A slide-in battery of a small drone needs a housing that guides it by feel, stops it and carries the main board above it. With the datum at the craft's middle on the ground, nose toward -y, in mm, the pack is 30.4 wide with its top at z 24.5, enters from the tail on two rails of the shell, which carry its underside at z 12.5, and rests with its nose at y -13, from where it may go 0.4 further; the housing sits on bosses at z 15.5 at (±18.8, -4) and (±19, 40.2), and the board needs seats at z 28 at (±11.9, -8) and (±11.9, 24.4). Two contacts 5.2 wide hang from the board at x ±10.5, with their front faces at y -16.3, and need backing against 2.2 N each; a lock plate 8 wide at y 34, top at z 10.8, slides sideways below and must not lift, and thin leads run along both sides (60,000 a year).

A tunnel open at its underside does all this in one ABS moulding that draws straight off its core. Its walls are 1.1.

Inside it is 31 wide, which gives the pack 0.3 a side. That is tight to find by feel, so from y 40 to 45.7 the mouth flares by 2 on each side and 3.5 upward.

The front wall's inner face lies at y -16.3 and backs the contacts, which come down through two windows in the roof. A central rib ends at y -13.4 and stops the pack before it can crush them.

Four bosses, 2.1 high, lift the board's seats to z 28. Ears 1.5 thick take the screws into the shell. Two toes reach down to z 11.0 and hold the lock plate with 0.2 of play. A hook on each side keeps the leads in place, and ten 6 mm holes open the roof.

The model, in build123d:

```python
"""Battery bay."""

from math import copysign, radians, tan
from build123d import *

PACK_OVERTRAVEL = 0.4
WALL = 1.2
ROOT_R = 0.4
DRAFT = 1
FIT_DRAFT = 0.6
PILOT_D = 1.35
CLEAR_D = 1.9
BOSS_D = 3.6
FINE_PILOT_D = 1.15
SEAM = 15.5  # height at which the shells meet
PACK_W = 30.4
PACK_FRONT = -13
PACK_SEAM = 18.5
PACK_TOP = 24.5
CONTACT_X = 10.5
CONTACT_T = 0.25
CONTACT_W = 5.2
CONTACT_Y = -16.2
LOCK_Y = 34
LOCK_Z = 9.8
LOCK_T = 1
LOCK_W = 8
LOCK_PLAY = 0.2
BAY_W, BAY_FRONT, BAY_END, BAY_ROOF, BAY_WALL = PACK_W + 0.6, CONTACT_Y - CONTACT_T / 2, 44, PACK_TOP + 0.3, 1.1  # the front wall backs the contacts
MOUTH_Y, MOUTH_OUT, MOUTH_UP = (40, 45.7), 2, 3.5  # where the bay flares, and how far to each side and upward
HOOK_Y, HOOK_GAP, HOOK_TOP = -12, 0.9, 24.3  # hooks on its sides for the modules' leads
BAY_SCREWS, BAY_EAR_T = [(18.8, -4), (19, 40.2)], 1.5
BOARD_Z = 28.8
WASHER_SQUEEZED = 0.8
BOARD_SEAT = BOARD_Z - WASHER_SQUEEZED
BOARD_SCREWS = [(11.9, -8), (11.9, 24.4)]


def slope(angle):
    return tan(radians(angle))


def both_sides(places):
    return [(side * x, *rest) for x, *rest in places for side in (1, -1)]


def post(x, y, root, tip, d, draft=DRAFT):
    """An upright boss or hole, d across at its tip, that grows by the draft toward its root."""
    high, stand = abs(tip - root), Plane((x, y, root), z_dir=(0, 0, tip - root))
    return Solid.make_cone(d / 2 + high * slope(draft), d / 2, high, stand) if draft else Solid.make_cylinder(d / 2, high, stand)


def rib(x0, x1, y0, y1, root, tip, draft=DRAFT):
    """An upright rib or pocket with these edges at its tip, that grows by the draft toward its root."""
    high, more = abs(tip - root), 2 * abs(tip - root) * slope(draft)
    stand = Plane(((x0 + x1) / 2, (y0 + y1) / 2, root), x_dir=(1, 0, 0), z_dir=(0, 0, tip - root))
    return Solid.extrude_taper(Face.make_rect(abs(x1 - x0) + more, abs(y1 - y0) + more, stand), stand.z_dir * high, draft)


def pilot(x, y, mouth, end, d=PILOT_D):
    """The cored hole for a thread-forming screw."""
    return post(x, y, mouth, end, d - 0.05, FIT_DRAFT)


def bay_mouth(wall, shares):
    """The flare at the bay's mouth between two shares of its length, or the outside of a wall of that thickness round it."""
    with BuildPart() as mouth:
        for share in shares:
            with BuildSketch(Plane.XZ.offset(-MOUTH_Y[0] - share * (MOUTH_Y[1] - MOUTH_Y[0]))):
                with Locations((0, SEAM)):
                    Trapezoid(BAY_W + 0.3 + 2 * (wall + share * MOUTH_OUT), BAY_ROOF + wall + share * MOUTH_UP - SEAM, 90 - DRAFT, align=(Align.CENTER, Align.MIN))
        loft(ruled=True)
    return mouth.part


half, top = BAY_W / 2, BAY_ROOF + BAY_WALL
with BuildPart() as bay:
    add([rib(-half - BAY_WALL, half + BAY_WALL, BAY_FRONT - BAY_WALL, MOUTH_Y[0] + 1, SEAM, top), bay_mouth(BAY_WALL + 0.1, (-0.2, 1))])
    for x, y in both_sides(BAY_SCREWS):
        with BuildSketch(Plane.XY.offset(SEAM)):
            with Locations((x - copysign(1.5, x), y)):
                RectangleRounded(7, 4.4, 1.5)
            with Locations((x, y)):
                Circle(CLEAR_D / 2, mode=Mode.SUBTRACT)
        extrude(amount=BAY_EAR_T)
    for side in (1, -1):  # hooks for the modules' leads
        finger = half + BAY_WALL + HOOK_GAP + 0.2
        add([rib(side * half, side * (finger + WALL), HOOK_Y - 1.8, HOOK_Y + 1.8, SEAM, SEAM + BAY_EAR_T + 1),
             rib(side * finger, side * (finger + WALL), HOOK_Y - 1.5, HOOK_Y + 1.5, SEAM, HOOK_TOP, FIT_DRAFT)])
    room = rib(-half, half, BAY_FRONT, BAY_END, SEAM, BAY_ROOF, FIT_DRAFT)
    add([room.fillet(ROOT_R, room.edges().group_by(Axis.Z)[-1].filter_by(Axis.Y)), bay_mouth(0, (-0.3, 1.1))], mode=Mode.SUBTRACT)
    add(rib(-0.5, 0.5, BAY_FRONT - 0.5, PACK_FRONT - PACK_OVERTRAVEL, BAY_ROOF + 0.1, PACK_SEAM + 2.5, FIT_DRAFT))  # stop for the battery
    for side in (1, -1):  # toes that hold the lock down
        add(rib(side * (half + 0.22), side * (half + BAY_WALL + 0.1), LOCK_Y - LOCK_W / 2, LOCK_Y + LOCK_W / 2, SEAM, LOCK_Z + LOCK_T + LOCK_PLAY, FIT_DRAFT))
    for x, y in both_sides(BOARD_SCREWS):
        add(post(x, y, top, BOARD_SEAT, BOSS_D))
        add(pilot(x, y, BOARD_SEAT, BAY_ROOF - 1, FINE_PILOT_D), mode=Mode.SUBTRACT)
    with BuildSketch(Plane.XY.offset(BAY_ROOF - 0.01)):
        with Locations((0, 12)), GridLocations(10, 11, 2, 5):
            Circle(3)
        with Locations(*both_sides([(CONTACT_X, BAY_FRONT)])):
            Rectangle(CONTACT_W + 0.6, 6.2, align=(Align.CENTER, Align.MIN))
    extrude(amount=BAY_WALL + 0.02, mode=Mode.SUBTRACT)

result = bay.part
```
